Users' shins differ, so the bracket of the shin rest must sit at different depths on its pod. Design the packing piece. The range is 15 mm, and any wanted depth should be met within 3 mm.

The bracket's foot is 9 mm thick and has a seat at each end, 17.5 mm wide and 23 long. Two M6 screws pass through each seat, 12 mm apart along its length, on a line 6 mm from one long edge. They are M6 × 35 at every setting and enter a threaded wall 12 mm thick.

The pieces carry the screws' full clamping force, and the shin's push adds up to 3 kN along the other long edge. They get sweaty. At twelve to a machine we use 720 a year.

Steps of 5 mm put every depth within 2.5 mm of a setting, so three pieces of 5 mm at each seat cover the 15 mm.

All three stay on the screws at every setting. Those not behind the foot go under the screw heads, so the grip is always 9 + 15 = 24 mm and an M6 × 35 always has 11 mm of thread in the 12 mm wall. No piece gets lost, and no second screw length is needed.

The outline copies the seat, 17.5 × 23 mm with 1 mm corners, and has two 6.6 mm holes. It is the same either way up, so it fits both ends of the foot.

I cut it by laser from 5 mm 6061 sheet, tumble the edges and anodise it against sweat. A plastic spacer would creep under the screws and let them loosen.

The part in CadQuery (millimetres):

```python
"""Shin spacer."""

import cadquery as cq


def pairs(xs, y):
    return [(x, side * y) for x in xs for side in (-1, 1)]


CLEARANCE = {3: 3.4, 4: 4.5, 5: 5.5, 6: 6.6}
SHIN_FOOT = (0.5, 18)
SHIN_EAR, SHIN_EAR_SCREWS = (24, 23), pairs([12], 6)  # middle and length of the seat at each end of the foot
SPACER_T = 5


spacer = (
    cq.Workplane("XY")
    .center(sum(SHIN_FOOT) / 2, 0)
    .rect(SHIN_FOOT[1] - SHIN_FOOT[0], SHIN_EAR[1])
    .extrude(SPACER_T)
    .edges("|Z")
    .fillet(1)
)
spacer = spacer.cut(
    cq.Workplane("XY").pushPoints(SHIN_EAR_SCREWS).circle(CLEARANCE[6] / 2).extrude(SPACER_T)
)

result = spacer
```
